This cover closes the gap between a powered hip joint and the thigh link of a leg exoskeleton, and leads the knee's cables in. Measured from the hip axis and from the link's outer face: the joint is a drum of 108 mm diameter that stands 41.5 mm proud and turns against the link. The link is a tube 34 wide and 24 deep that starts 68 mm below the axis. It has 6 mm holes in both sides, 91 and 101 mm down and 16.5 mm under the face; the lower pair is for the shortest leg setting. For longer legs the link is set up to 30 mm further down, in steps of 10, and the cover goes with it. The next cover starts 104 mm down, 41 wide and 26.5 proud. Two 5 mm cables come from behind and above; one has a 7 × 11 mm plug on its end, which goes in first. Expect knocks against door frames, and removal by hand for service; 20 a year.

Twenty a year with a slanted cable inlet and built-in clips is a job for printed nylon; a mould would need slides for both.

The shell is faceted, 2 mm thick at its sides and 1.6 at the thinnest, where the crown slopes down, and narrows from about 53 mm wide at the drum to 42 at the next cover. A 111 mm bore leaves 1.5 mm round the turning drum. That holds for the two shortest leg settings; on longer ones the cover goes down with the link, and 11.5 to 31.5 mm stay open there. So this cover doesn't close the gap at those three settings, and each needs a longer one: its top edge and the bore's centre 10, 20 or 30 mm higher, and a second pair of ribs near the top. These must reach 2.7 mm lower than the first pair, as they rest on the drum's arm that runs into the link. One clip, 20 mm long, grips the tube, and its 0.8 mm barbs drop into either pair of side holes. A 2.5 mm bridge ties the two jaws across the tube; I expect them to open at about 10 N, to be tried. The clip sits low, so two ribs near the top rest on the tube and pass a knock to it.

The inlet is a 14.5 mm bore, because the plug measures 13 mm corner to corner. Inside, it runs on as an open tongue, to which the cables are tied so that a tug doesn't reach the plug. The tongue's root starts 7 mm inside the mouth and narrows the bore to 10.25 mm, so the plug passes only with its 11 mm side along the root, with 0.7 mm to spare.

CAD program (CadQuery, mm):

```python
"""Hip cover left.

Drawn about the hip axis: x to the back, y up the leg, z outward. The link's outer face is at z = 21.5.
"""

import math
import cadquery as cq

DRUM_D = 108
MODULE_T = 63
TUBE_W = 34
TUBE_H = 24
TUBE_WALL = 2.5
TUBE_Z = (-TUBE_WALL, TUBE_H - TUBE_WALL)
TUBE_TOP = 68
COVER_WALL = 2
COVER_HEM = -4
COVER_GAP = 1.5
HIP_COVER = [(-44, 27, 44, 15, 66), (-76, 22, 44, 10, 66), (-103, 21, 30, 10, 48)]
HIP_CLIP = -91
CLIP_W, LATCH_D, LATCH_Z, BARB, BARB_W = 20, 6, 5, 0.8, 4  # each clip's barbs fall into holes in the tube's sides
BRIDGE_T = 2.5  # it ties a clip's jaws across the tube, so that they open at about 10 N
REST_IN, REST_T = 4.5, 7
INLET_AT, INLET_WAY, INLET_D, INLET_TIE = (21, -66, 42), (0.8, 0.55, 0.24), 14.5, 12  # the knee's cable enters the left hip cover, plug first
LEAD_D = 5
BUNDLES = {"hip": LEAD_D, "knee": 10.2, "battery": 7.1, "stop": 3.5, "lead": 8}


def outline(points, y):
    """A closed outline across a link at y, drawn in x and z."""
    return cq.Workplane("XZ", origin=(0, y, 0)).polyline(points).close()


def both_sides(points):
    return points + [(-x, z) for x, z in points[::-1]]


def cover_body(rows, wall=0):
    """A faceted cover's outside, or with a wall the room in it."""
    corner = 0.42 * wall
    wires = []
    for y, half, shoulder, crown, top in rows:
        points = both_sides([(half - wall, COVER_HEM - wall), (half - wall, shoulder - corner), (crown - corner, top - wall)])
        wires.append(cq.Wire.makePolygon([cq.Vector(x, y, z) for x, z in points], close=True))
    return cq.Solid.makeLoft(wires, True)


def cover_shell(cover, rows, clips, rest, width=CLIP_W):
    """The shell, and in it the clips that grip the tube; at rest, (y, z), two ribs pass a knock on the free end to the link."""
    cover = cover.union(cover_body(rows)).cut(cover_body(rows, COVER_WALL))
    side, bead = TUBE_W / 2 + 0.1, TUBE_W / 2 - BARB
    ledge = math.sqrt(LATCH_D ** 2 - BARB_W ** 2) / 2 - 0.1
    barb = [(side + 0.5, LATCH_Z + ledge), (bead, LATCH_Z + ledge), (bead, LATCH_Z + 1), (side, LATCH_Z - ledge), (side + 0.5, LATCH_Z - ledge)]
    for middle in clips:
        start, end = middle - width / 2, middle + width / 2
        back = max(half_at(rows, start), half_at(rows, end)) - COVER_WALL + 0.3
        bridge = [(back, TUBE_Z[1] + BRIDGE_T), (0, TUBE_Z[1] + BRIDGE_T), (0, TUBE_Z[1]), (side, TUBE_Z[1])]
        jaw = [(back, COVER_HEM), *bridge, (side, -0.3), (bead, -1.5), (bead, -2.4), (side + 0.6, COVER_HEM)]
        for way in (-1, 1):
            cover = cover.union(outline([(way * x, z) for x, z in jaw], start).extrude(-width))
            cover = cover.union(outline([(way * x, z) for x, z in barb], middle - BARB_W / 2).extrude(-BARB_W))
    y, foot = rest
    back = half_at(rows, y) - COVER_WALL / 2
    for way in (-1, 1):
        rib = [(way * x, foot + z) for x, z in ((back, 0), (11, 0), (11, 3), (back, 8))]
        cover = cover.union(outline(rib, y).extrude(REST_T / 2, both=True))
    return cover


def half_at(rows, y):
    """A cover's half width at y."""
    a, b = next((a, b) for a, b in zip(rows, rows[1:]) if (y - a[0]) * (y - b[0]) <= 0)
    return a[1] + (b[1] - a[1]) * (y - a[0]) / (b[0] - a[0])


def inlet_plane(along):
    """The plane across a hip cover's cable inlet; along counts outward from the wall."""
    way = cq.Vector(*INLET_WAY).normalized()
    return cq.Plane(cq.Vector(*INLET_AT) + way * along, cq.Vector(way.y, -way.x, 0), way)


def make_hip_cover_left():
    cover = cq.Workplane(inlet_plane(0)).circle((INLET_D + 4) / 2).extrude(17)
    cover = cover_shell(cover, HIP_COVER, [HIP_CLIP], rest=(-TUBE_TOP - REST_IN, TUBE_Z[1]))
    drum = cq.Workplane("XY", origin=(0, 0, 2 * COVER_HEM)).circle(DRUM_D / 2 + COVER_GAP).extrude(2 * MODULE_T)
    inlet = cq.Workplane(inlet_plane(-12)).circle(INLET_D / 2).extrude(40)
    cover = cover.cut(drum).cut(inlet)
    for start, end, d in ((0, 10, INLET_D + 1), (-INLET_TIE - 3, 0, BUNDLES["knee"])):  # the tongue to which the cables are tied
        half = math.sqrt((d / 2) ** 2 - 3 ** 2)
        tongue = (
            cq.Workplane(inlet_plane(start))
            .moveTo(-3, half)
            .threePointArc((-d / 2, 0), (-3, -half))
            .close()
            .extrude(end - start)
        )
        cover = cover.union(tongue)
    return cover


result = make_hip_cover_left()
```
